This double gear runs loose round a micro servo's output axis, under the output gear, and also holds that gear up. Heights are in millimetres above the housing's deck.
- Steel shaft, 1.0 diameter; it turns slowly with the output.
- Support: a collar, 4.0 across, at 0.85. The output gear stands at 3.35 and pushes down with up to 30 N.
- Driver, 4.32 away: 9 teeth, module 0.2, 20 degrees, shift +0.5, teeth 0.04 thicker than that gives, up to 1.8.
- Driven wheel, also 4.32 away: 20 teeth, module 0.3, 22.5 degrees, shift -0.15, addendum 1.15 modules, teeth 0.04 thinner than that gives, from 1.8 to 3.2.
- The housing leaves a radius of 3.6 up to 1.8.
- The torque here is 16 mN m when the servo stalls.
- Humid air, greased. We need 500,000 a year.

The push fixes the height. At 2.5 mm the gear fills the space from collar to output gear and passes the 30 N straight down.

Its wheel has 33 teeth and a 0.8 face, and reaches a radius of 3.52 inside the 3.6 allowed. It ends 0.15 below the driven wheel. The pinion has 8 teeth and runs on to the top. Both meshes come out 0.03 under the given centre distance, which leaves backlash.

The pinion decides the material. At stall, 16 mN m at 1.2 mm is 13 N on a 1.4 face, for which I estimate up to 90 MPa at the roots. Plain nylon would yield when moist; PA6-GF30 bears 110. The pinion is shifted by +0.45 and has 0.04 of extra tooth thickness.

It is injection moulded with a ring gate. The bore is 1.02, with a lead-in at the wheel's end, which goes on first.

The part in CadQuery (millimetres):

```python
"""Third gear, wheel down. Its underside is at z = 0, which is 0.85 above the housing's deck."""

from math import acos, cos, hypot, pi, radians, sin, sqrt, tan
import cadquery as cq

upper_seam = 13.0
lead_in = 0.2
gap = 0.15
end_play = 0.1


class Stage:
    def __init__(self, module, angle, pinion, pinion_shift, pinion_stock, wheel, wheel_shift, wheel_stock, face):
        self.module, self.angle, self.face = module, angle, face
        self.pinion, self.pinion_shift, self.pinion_stock = pinion, pinion_shift, pinion_stock
        self.wheel, self.wheel_shift, self.wheel_stock = wheel, wheel_shift, wheel_stock


stages = [Stage(0.15, 20, 9, 0.35, 0, 31, -0.35, -0.02, 0.6),
          Stage(0.15, 20, 9, 0.35, 0, 45, -0.35, -0.02, 0.6),
          Stage(0.2, 20, 9, 0.5, 0.04, 33, -0.05, -0.04, 0.8),
          Stage(0.3, 22.5, 8, 0.45, 0.04, 20, -0.15, -0.04, 1.4),
          Stage(0.3, 22.5, 8, 0.35, 0.02, 20, -0.05, -0.02, 2.4)]
pinion_addendum, wheel_addendum = 1.0, 1.15  # in modules: long wheel teeth keep the contact
bore_play = 0.02
root_play = 0.015
layers = [upper_seam + end_play]
for s in stages[1:-1]:
    layers.append(layers[-1] + s.face + gap)
wheel_z = [layers[1], *layers]
pot_shaft_d = 1.0


def polar(r, angle):
    return r * cos(angle), r * sin(angle)


def gear_outline(module, pressure_angle, teeth, shift, stock, addendum, mate_addendum, full_round=False):
    """Involute spur teeth, one of them on +X; the flanks run radially below the base circle, into round roots.
    The wheels' roots are full round: one arc, tangent to both flanks."""
    alpha = radians(pressure_angle)
    pitch_r = module * teeth / 2
    base_r, tip_r, root_r = pitch_r * cos(alpha), pitch_r + module * (addendum + shift), pitch_r - module * (mate_addendum - shift) - root_play

    def half_angle(r):
        roll = acos(base_r / r)
        return (pi / 2 + 2 * shift * tan(alpha) + stock / module) / teeth + tan(alpha) - alpha - tan(roll) + roll

    fillet_r = root_r + 0.3 * module
    if full_round:
        # The arc's radius is half the gap's width at its centre
        round_r = module
        for _ in range(12):
            round_r = base_r * (pi / teeth - half_angle(root_r + round_r))
        fillet_r = hypot(base_r, sqrt((root_r + round_r) ** 2 - base_r**2) - round_r)
    foot_r = max(base_r, fillet_r)
    middle_r = 0.6 * foot_r + 0.4 * tip_r
    step, foot = 2 * pi / teeth, half_angle(foot_r)

    gear = cq.Workplane("XY").moveTo(*polar(fillet_r, -foot))
    for k in range(teeth):
        middle = step * k
        if fillet_r < base_r:
            gear = gear.lineTo(*polar(base_r, middle - foot))
        gear = (
            gear.threePointArc(polar(middle_r, middle - half_angle(middle_r)), polar(tip_r, middle - half_angle(tip_r)))
            .threePointArc(polar(tip_r, middle), polar(tip_r, middle + half_angle(tip_r)))
            .threePointArc(polar(middle_r, middle + half_angle(middle_r)), polar(foot_r, middle + foot))
        )
        if fillet_r < base_r:
            gear = gear.lineTo(*polar(fillet_r, middle + foot))
        gear = gear.threePointArc(polar(root_r, middle + step / 2), polar(fillet_r, middle + step - foot))
    return gear.close()


def pinion_outline(stage):
    return gear_outline(stage.module, stage.angle, stage.pinion, stage.pinion_shift, stage.pinion_stock, pinion_addendum, wheel_addendum)


def wheel_outline(stage):
    return gear_outline(stage.module, stage.angle, stage.wheel, stage.wheel_shift, stage.wheel_stock, wheel_addendum, pinion_addendum, full_round=True)


n = 3
shaft_d = pot_shaft_d
height = wheel_z[4] - wheel_z[2]

driven, driving = stages[n - 1], stages[n]
result = (
    wheel_outline(driven).extrude(driven.face)
    .union(pinion_outline(driving).extrude(height))
    .cut(cq.Workplane("XY").circle((shaft_d + bore_play) / 2).extrude(height))
    .cut(cq.Workplane(obj=cq.Solid.makeCone(shaft_d / 2 + lead_in, shaft_d / 2, lead_in)))
)
```
